A camera turns endlessly on top of a robot's mast. This part carries it, turns in two bearings and is driven from the side. Datum: the pan axis and the top of the upper bearing, z up.

- Bearings: 25 × 37 × 7 mm, at z = −7 to 0 and −16 to −9, inner rings 28.8 mm over the shoulder. The part must be held both up and down.
- Pinion: module 1, 20 teeth, 50 mm away, z = 3 to 9.
- Torque: 4 N m, peak 8.
- Camera yoke on top at z = 32, with four M4 screws on a 33 mm circle.
- A shaft seal for 42 mm sits just below the yoke.
- Three leads, 3 to 5 mm thick, pass up the middle and leave through an M16 × 1.5 gland. They come from a slip ring below, whose rotor this part turns through a push-in bush for a 16 mm hole.
- A 5 × 3 mm magnet at 34 mm radius marks zero for a switch below it. Seen from above, it lies 20° clockwise from +x, the side to which the camera reaches out.
- Overhang and snags: 12 N m.
- Spray and damp; 30 a year.

A pinion of 20 teeth at 50 mm asks for 80 teeth here. Gear, turret and spindle could be three pieces, but each joint would add runout and a leak. I turn them as one from 6061-T6 and hob the teeth. Anodising guards it against the damp.

The peak torque puts 8 / 0.04 = 200 N on a tooth. Over 6 mm of width that bends it with about 78 MPa, which the alloy bears.

Below, a 25 mm spindle passes both bearings. A 28.5 mm shoulder rests on the upper inner ring, and a circlip groove under the lower one holds the part against a pull upwards. The bore of 16 mm passes the leads. Its mouth carries the gland's M16 thread, which is drawn at its outside diameter, so it is drilled 14.5 mm there before tapping. Round the spindle the bore leaves a 4.5 mm wall, in which 12 N m makes only about 9 MPa.

The turret is 42 mm for the seal, with four M4 threads 10 mm deep for the yoke. The magnet's hole lies just inside the teeth.

The part in FreeCAD (millimetres):

```python
"""Pan gear."""

import math
import FreeCAD as App
import Part
from FreeCAD import Vector

SHAFT_D = 25
MODULE = 1
GEAR_TEETH = 80
GEAR_W = 6
GEAR_UP = 3
BACKLASH = 0.1
PAN_BEARING_W = 7
HOUSING_LIP_T = 2  # between the two bearings, so that it holds the turret both down and up
PAN_BEARING_ZS = (-2 * PAN_BEARING_W - HOUSING_LIP_T, -PAN_BEARING_W)  # their undersides, from the top of the upper one
TURRET_D, TURRET_H, TURRET_PCD, TURRET_TAP, SPINDLE_BORE = 42, 32, 33, 10, 16
HOME_ANGLE = -20
MAGNET_R = 34
MAGNET_D = 5
CIRCLIP_GROOVE = 23.9  # groove diameter


def polar(radius, degrees):
    return radius * math.cos(math.radians(degrees)), radius * math.sin(math.radians(degrees))


def ring(diameter, count, start=45):
    """Points on a bolt circle."""
    return [polar(diameter / 2, start + k * 360 / count) for k in range(count)]


def holes(part, top, points, diameter, depth):
    """Holes down into the part, from a face at height top."""
    return part.cut([Part.makeCylinder(diameter / 2, depth, Vector(x, y, top - depth)) for x, y in points])


def blind_holes(part, top, points, diameter, depth, drill, drill_depth):
    """Tapped blind holes: the thread, and the pilot drill below it."""
    part = holes(part, top, points, diameter, depth)
    return holes(part, top, points, drill, drill_depth)


def turned(points):
    """A body of revolution about z from (radius, z) corners."""
    corners = [Vector(r, 0, z) for r, z in points]
    profile = Part.Face(Part.makePolygon(corners + corners[:1]))
    return profile.revolve(Vector(0, 0, 0), Vector(0, 0, 1), 360)


MAGNET_AT = polar(MAGNET_R, HOME_ANGLE)


def spur_gear(teeth, low):
    """Involute teeth of 20 degrees; one lies on +x."""
    pitch = MODULE * teeth / 2
    nominal = math.radians(20)
    base, tip, root = pitch * math.cos(nominal), pitch + MODULE, pitch - 1.25 * MODULE

    def half_angle(radius):
        pressure = math.acos(min(base / radius, 1))
        return math.degrees((math.pi * MODULE / 2 - BACKLASH) / (2 * pitch) + math.tan(nominal) - nominal - math.tan(pressure) + pressure)

    def point(radius, degrees):
        return Vector(*polar(radius, degrees), low)

    start = max(base, root)
    flank = [start, (start + tip) / 2, tip]
    edges = []
    for middle in (k * 360 / teeth for k in range(teeth)):
        rise = [point(r, middle - half_angle(r)) for r in flank]
        fall = [point(r, middle + half_angle(r)) for r in reversed(flank)]
        foot = middle + half_angle(start)
        next_foot = middle + 360 / teeth - half_angle(start)
        if start > root:
            edges.append(Part.makeLine(point(root, middle - half_angle(start)), rise[0]))
        edges.append(Part.Arc(*rise).toShape())
        edges.append(Part.Arc(rise[-1], point(tip, middle), fall[0]).toShape())
        edges.append(Part.Arc(*fall).toShape())
        if start > root:
            edges.append(Part.makeLine(fall[-1], point(root, foot)))
        edges.append(Part.Arc(point(root, foot), point(root, (foot + next_foot) / 2), point(root, next_foot)).toShape())
    return Part.Face(Part.Wire(edges))


CLIP_GROOVE_W = 1.3
CLIP_Z = PAN_BEARING_ZS[0] - 0.05 - CLIP_GROOVE_W
SPINDLE_END, SPINDLE_SHOULDER_D = -20, 28.5

bore, journal, groove, shoulder, turret = SPINDLE_BORE / 2, SHAFT_D / 2, CIRCLIP_GROOVE / 2, SPINDLE_SHOULDER_D / 2, TURRET_D / 2
gear = spur_gear(GEAR_TEETH, GEAR_UP).extrude(Vector(0, 0, GEAR_W))
gear = gear.fuse(turned([(0, SPINDLE_END), (journal - 0.5, SPINDLE_END), (journal, SPINDLE_END + 0.5), (journal, CLIP_Z), (groove, CLIP_Z),
                         (groove, CLIP_Z + CLIP_GROOVE_W), (journal, CLIP_Z + CLIP_GROOVE_W), (journal, 0), (shoulder, 0), (shoulder, GEAR_UP),
                         (turret, GEAR_UP), (turret, TURRET_H - 0.5), (turret - 0.5, TURRET_H), (0, TURRET_H)])).removeSplitter()
gear = holes(gear, TURRET_H, [(0, 0)], 2 * bore, TURRET_H - SPINDLE_END)
gear = blind_holes(gear, TURRET_H, ring(TURRET_PCD, 4), 4, TURRET_TAP, 3.3, TURRET_TAP + 2)
gear = holes(gear, GEAR_UP + GEAR_W, [MAGNET_AT], MAGNET_D + 0.1, GEAR_W)

result = gear.removeSplitter()
Part.show(result)
```
